This part grips a cutter's plain shank inside an ER32 chuck. A nut pushes it into the chuck's tapered socket, which squeezes it onto the shank. Depths are from its front face.

- Length 40 mm, largest diameter 33 mm (ISO 15488).
- Nut seat: 30° a side, 27 mm across at the face, ending by 5.5 mm.
- Nut's extraction lip: groove 29.2 mm across, from 5.5 to 9.1 mm.
- Socket: 8° a side, 32 mm across at 12.7 mm, narrowing rearward.
- Shanks: h6, 15 to 16 mm, held parallel along the bore.
- Thrust from the nut: 19.5 kN.
- It must open again on release, and survive coolant and chips; no sealing.
- The shop's grinder cuts at most 0.5 mm deep in hard steel.
- 20,000 a year.

The bore must lose 1 mm in diameter, or 3.14 mm of circumference, and stay parallel. Slots from one end would close only the mouth, so I cut six from each end, alternating at 30°. Each open end closes 0.52 mm, and a 1 mm slot leaves room to spare.

Webs beside the bore join the fingers into one spring. They are 6.3 mm long at both ends to share the bending, 2.8 mm high at the front and 3 mm at the rear. A 40 mm saw plunged 5 mm into the bore gives them steep ends instead of feather edges.

I turn it from 42CrMo4 bar and saw it soft, because the grinder cannot cut the slots later. Thin bridges hold the slots closed through hardening to about 47 HRC and grinding, and are then cut out. The weak spot is the square slot corners: they yield locally at 15 mm, so the bore will stay slightly small.

CAD program (CadQuery, mm):

```python
"""Collet."""

from math import radians, sqrt, tan
import cadquery as cq

LENGTH = 40
OUTER_D = 33
BORE_D = 16  # H7, runs true to both cones within 0.01, grips plain shanks of 15 to 16; its rear half is plain
MOUTH_CHAMFER = 0.4
TAIL_CHAMFER = 0.3  # outside and in the bore
FACE_D = 27
NOSE_ANGLE = 30
NOSE_LENGTH = 5.5
GROOVE_D = 29.2
GROOVE_WIDTH = 3.6
GROOVE_FILLET = 0.5
TAPER_ANGLE = 8
GAUGE_D = 32
GAUGE_DEPTH = 12.7  # behind the front face
SHOULDER_CHAMFER = 0.6
SLOTS_PER_END = 6
SLOT_WIDTH = 1  # sawn, so the floors have square corners instead of round ones
FRONT_WEB = 2.8  # height above the bore, at the face
REAR_WEB = 3  # likewise, at the tail
WEB_LENGTH = 6.3  # along the bore; the rear webs are as long as the front ones, and share the bending
SAW_D = 40
SAW_DIP = 5  # into the bore
SLOT_PITCH = 180 / SLOTS_PER_END
CONE_LENGTH = (OUTER_D - FACE_D) / 2 / tan(radians(NOSE_ANGLE))
GROOVE_END = NOSE_LENGTH + GROOVE_WIDTH
TAPER_START = GROOVE_END + SHOULDER_CHAMFER


def taper_radius(depth):
    """Radius of the body taper at a depth behind the front face."""
    return GAUGE_D / 2 - (depth - GAUGE_DEPTH) * tan(radians(TAPER_ANGLE))


SHOULDER_RADIUS = taper_radius(TAPER_START) - SHOULDER_CHAMFER
PLUNGE_RADIUS = BORE_D / 2 - SAW_DIP + SAW_D / 2  # of the saw's centre
PLUNGE_INSET = WEB_LENGTH + sqrt(SAW_DIP * (SAW_D - SAW_DIP))  # from the web's end of the collet
FRONT_SLOTS = (0, BORE_D / 2 + REAR_WEB, LENGTH - PLUNGE_INSET, 0)
REAR_SLOTS = (SLOT_PITCH, BORE_D / 2 + FRONT_WEB, PLUNGE_INSET, LENGTH)

# Sleeve: face, nose cone, groove, shoulder, taper, tail and bore
groove_corners = cq.selectors.BoxSelector(
    (GROOVE_D / 2 - 0.1, -GROOVE_END - 0.1, -1),
    (GROOVE_D / 2 + 0.1, -NOSE_LENGTH + 0.1, 1),
)
section = (
    cq.Sketch()
    .polygon(
        [
            (BORE_D / 2, 0),
            (BORE_D / 2, -LENGTH),
            (taper_radius(LENGTH), -LENGTH),
            (taper_radius(TAPER_START), -TAPER_START),
            (SHOULDER_RADIUS, -GROOVE_END),
            (GROOVE_D / 2, -GROOVE_END),
            (GROOVE_D / 2, -NOSE_LENGTH),
            (OUTER_D / 2, -NOSE_LENGTH),
            (OUTER_D / 2, -CONE_LENGTH),
            (FACE_D / 2, 0),
            (BORE_D / 2, 0),
        ]
    )
    .vertices(groove_corners)
    .fillet(GROOVE_FILLET)
    .reset()
    .vertices("<Y")
    .chamfer(TAIL_CHAMFER)
    .reset()
    .vertices(">Y and <X")
    .chamfer(MOUTH_CHAMFER)
    .reset()
)
collet = cq.Workplane("XZ").placeSketch(section).revolve(360, (0, 0, 0), (0, 1, 0))

# Slots, six from each end: over the web, round the plunge, and through the wall to the open end
for first, web_top, plunge, open_end in (FRONT_SLOTS, REAR_SLOTS):
    slot = (
        cq.Workplane("XZ")
        .moveTo(web_top + OUTER_D / 2, -LENGTH / 2)
        .rect(OUTER_D, LENGTH)
        .extrude(SLOT_WIDTH / 2, both=True)
        .moveTo(PLUNGE_RADIUS, -plunge)
        .circle(SAW_D / 2)
        .extrude(SLOT_WIDTH / 2, both=True)
        .moveTo(BORE_D / 2 - SAW_DIP + OUTER_D / 2, -(plunge + open_end) / 2)
        .rect(OUTER_D, abs(open_end - plunge))
        .extrude(SLOT_WIDTH / 2, both=True)
    )
    for i in range(SLOTS_PER_END):
        collet = collet.cut(slot.rotate((0, 0, 0), (0, 0, 1), first + 2 * SLOT_PITCH * i))

result = collet
```
